- Job: insulate the copper in one slot of a 400 V motor stator from the iron.
- Slot: between two teeth 30 degrees apart, in a stack 44 mm long. Measured along each tooth's centre line from the motor axis, the tooth tips' outer faces lie at 28 mm and the slot floor at 37 mm. Tooth flanks are 3.5 mm off that line, and each tip overhangs its flank by 2.7 mm.
- Slot corners have 0.5 mm radii; the floor bends at mid-slot with a 12 mm radius.
- The wire starts 0.2 mm off the flanks.
- At both ends the wire bends over a plastic saddle 4 mm high with a 1 mm edge radius.
- Wire must stay 3 mm from iron along the surface at the stack's ends.
- A closing strip, pushed in later, must find something to hold it in the slot.
- Up to 130 °C; resin is poured round it.
- 360,000 a year.

Only 0.2 mm is free beside the wire, so the liner is 0.2 mm polyester film, cut flat on a die and folded hot over a form of the slot. Hot folding makes the creases stay, and the liner keeps its shape while the coils are wound.

It is 50 mm long. That leaves 3 mm standing out at each end of the 44 mm stack, which is the distance the wire needs from the iron, and it stops where the saddle's edge radius begins.

In section it follows one flank, the floor and the next flank. At the mouth both edges turn in along the tooth tips as 2.7 mm lips. They cover the tips' outer faces, and they give the closing strip two ledges to sit behind.

CAD program (FreeCAD, mm):

```python
"""Slot liner."""

import FreeCAD as App
import Part
from FreeCAD import Vector
from math import cos, radians, sin, tan

SHEET_T = 0.5
SHEETS = 88
STACK = SHEETS * SHEET_T
TEETH = 12
TOOTH_W = 7
SLOT_X0 = 28
SLOT_X1 = 37
SLOT_R = 0.5
SLOT_BACK_R = 12
LINER_T, LINER_OVER, LINER_LIP = 0.2, 3, 2.7


def polar(r, angle):
    return r * cos(radians(angle)), r * sin(radians(angle))


def swung(corner, angle):
    """A corner (x, y) or (x, y, radius) turned about the origin."""
    c, s = polar(1, angle)
    return (corner[0] * c - corner[1] * s, corner[0] * s + corner[1] * c, *corner[2:])


def lean(depth, angle):
    return depth * tan(radians(angle))


def rounding(before, corner, after):
    """Start, middle and end of the arc that rounds a corner (x, y, radius); a sharp corner is one point."""
    at = Vector(corner[0], corner[1], 0)
    if len(corner) == 2:
        return [at]
    back, on = ((Vector(p[0], p[1], 0) - at).normalize() for p in (before, after))
    half, radius = back.getAngle(on) / 2, corner[2]
    return [
        at + back * (radius / tan(half)),
        at + (back + on).normalize() * (radius * (1 / sin(half) - 1)),
        at + on * (radius / tan(half)),
    ]


def outline(*corners):
    """A face through corners (x, y) or (x, y, radius)."""
    turns = [rounding(corners[k - 2], corners[k - 1], corners[k]) for k in range(len(corners))]
    edges = []
    for last, turn in zip(turns, turns[1:] + turns[:1]):
        edges.append(Part.LineSegment(last[-1], turn[0]).toShape())
        if len(turn) == 3:
            edges.append(Part.Arc(*turn).toShape())
    return Part.Face(Part.Wire(edges))


TOOTH_ANGLE = 360 / TEETH


def slot_corners(mouth, inset=0):
    """The slot after the tooth on +x, drawn in by inset; mouth: its first corners, which are mirrored to be its last."""
    side = [*mouth, (SLOT_X0 + inset, TOOTH_W / 2 + inset, SLOT_R - inset), (SLOT_X1 - inset, TOOTH_W / 2 + inset, SLOT_R - inset)]
    back = (SLOT_X1 - inset, lean(SLOT_X1 - inset, TOOTH_ANGLE / 2), SLOT_BACK_R - inset)
    return [*side, back, *[swung((x, -y, *r), TOOTH_ANGLE) for x, y, *r in reversed(side)]]


def liner_corners(inset):
    return slot_corners([(SLOT_X0 + inset, TOOTH_W / 2 + LINER_LIP)], inset)


def make_slot_liner():
    profile = outline(*liner_corners(0), *liner_corners(LINER_T)[::-1])
    profile.translate(Vector(0, 0, -LINER_OVER))
    return profile.extrude(Vector(0, 0, STACK + 2 * LINER_OVER))


result = make_slot_liner()
Part.show(result)
```
